The lever of a keg coupler turns on a loose pin, and something has to keep that pin in place. It must come off by hand for cleaning and go back on without tools.

From the pin's axis and mid-length: the pin is 5.9 mm in diameter and ends at ±19 mm. Near each end it has a neck, 4.8 mm in diameter, from 16 to 17.8 mm. The lever's fork is 32 mm wide outside, and its flat top lies 5 mm above the axis. Between the arms is a boss of 6 mm radius. A nut above comes down to 27 mm over the axis. The pin has no steady end load, only knocks and handling. Expect beer, line cleaner and a cold cellar. 20,000 a year.

Both ends of the pin can be held by one piece if a strap joins them, and one piece is harder to lose in a cellar. Polypropylene stands the cleaner and bends enough to snap, so the clip is a single moulding.

Each end has a keyhole that opens downwards. Its throat is 4.4 mm against the pin's 4.8 mm neck, so it clicks on from above; I estimate 35 N to pull it off, still to be tested. Behind the keyhole a recess takes the pin's head, so the pin cannot move endways.

The strap is 1.6 mm thick at its crown and arches to 16 mm above the axis, well below the nut. That leaves about 8 mm over the boss to hook it off. Ledges inside the legs lie on the fork's flat top and keep the clip upright. The ends are star-shaped outside.

The model, in FreeCAD:

```python
"""Hinge clip."""

import FreeCAD as App
import Part
from FreeCAD import Vector

HINGE_D = 6
PIN_HALF = 19
PIN_HEAD = 1.2
PIN_NECK_R = 2.4
FORK_OUT = 16
EYE_R = 5
CLIP_W, CLIP_H, CLIP_LEG, CLIP_STRAP = 9.6, 16, 10.5, 1.6
CLIP_THROAT = 4.4  # snaps over the pin's neck, and pulls off with about 35 N


def slab(points, width, rounds=()):
    """A profile of (x, z) points, extruded to both sides."""
    profile = Part.makePolygon([Vector(x, -width / 2, z) for x, z in [*points, points[0]]])
    solid = Part.Face(profile).extrude(Vector(0, width, 0))
    for (x, z), radius in rounds:
        corner = Vector(x, 0, z)
        edge = min(solid.Edges, key=lambda e: e.CenterOfMass.distanceToPoint(corner))
        solid = solid.makeFillet(radius, [edge])
    return solid


def clip_jaws():
    """The room for one end of the pin: a keyhole that snaps on its neck, and a recess for its head."""
    room = []
    for y, r, throat in ((FORK_OUT, PIN_NECK_R, CLIP_THROAT), (PIN_HALF - PIN_HEAD - 0.1, HINGE_D / 2 + 0.1, HINGE_D - 0.2)):
        depth = PIN_HALF + 1 - y
        points = [(-throat / 2, 0), (-throat / 2, -2), (-4.2, -6), (4.2, -6), (throat / 2, -2), (throat / 2, 0), (-throat / 2, 0)]
        mouth = Part.Face(Part.makePolygon([Vector(x, -y, z) for x, z in points]))
        room.append(Part.makeCylinder(r, depth, Vector(0, -y, 0), Vector(0, -1, 0)))
        room.append(mouth.extrude(Vector(0, -depth, 0)))
    return room[0].multiFuse(room[1:])


star = [(CLIP_W / 2, CLIP_H + 1), (CLIP_W / 2, 3.6), (10, 0.6), (5.4, -1.8), (5.2, -4.7)]
outline = [*star, (0, -5.3), *((-x, z) for x, z in star[::-1])]

sections = []
for x, draft in ((-10, 0.15), (0, 0), (10, 0.15)):
    inner, outer, ledge = FORK_OUT + 0.15 + draft, PIN_HALF - draft, EYE_R + 0.12 + draft
    leg = [(inner + 0.4, CLIP_LEG - 0.7 - draft), (inner + 1, CLIP_LEG - draft), (outer - 0.4, CLIP_LEG - draft), (outer, 5), (outer, -7), (inner, -7), (inner, ledge),
           (inner - 1.2, ledge), (inner - 1.2, CLIP_LEG - 2 + draft)]  # the ledge lies on the fork and keeps the clip upright
    right = [Vector(x, y, z) for y, z in leg]
    left = [Vector(x, -y, z) for y, z in leg[::-1]]
    sections.append(Part.Wire([
        *Part.makePolygon(right).Edges,
        Part.Arc(right[-1], Vector(x, 0, CLIP_H - CLIP_STRAP + draft), left[0]).toShape(),
        *Part.makePolygon(left).Edges,
        Part.Arc(left[-1], Vector(x, 0, CLIP_H - draft), right[0]).toShape(),
    ]))

rounds = [((s * x, z), r) for (x, z), r in zip(star[1:], (3, 0.9, 3, 0.7)) for s in (1, -1)]
jaws = clip_jaws()
result = (
    Part.makeLoft(sections, True, True)
    .common(slab(outline, 3 * PIN_HALF, rounds))
    .cut(jaws)
    .cut(jaws.rotated(Vector(0, 0, 0), Vector(0, 0, 1), 180))
    .removeSplitter()
)
Part.show(result)
```
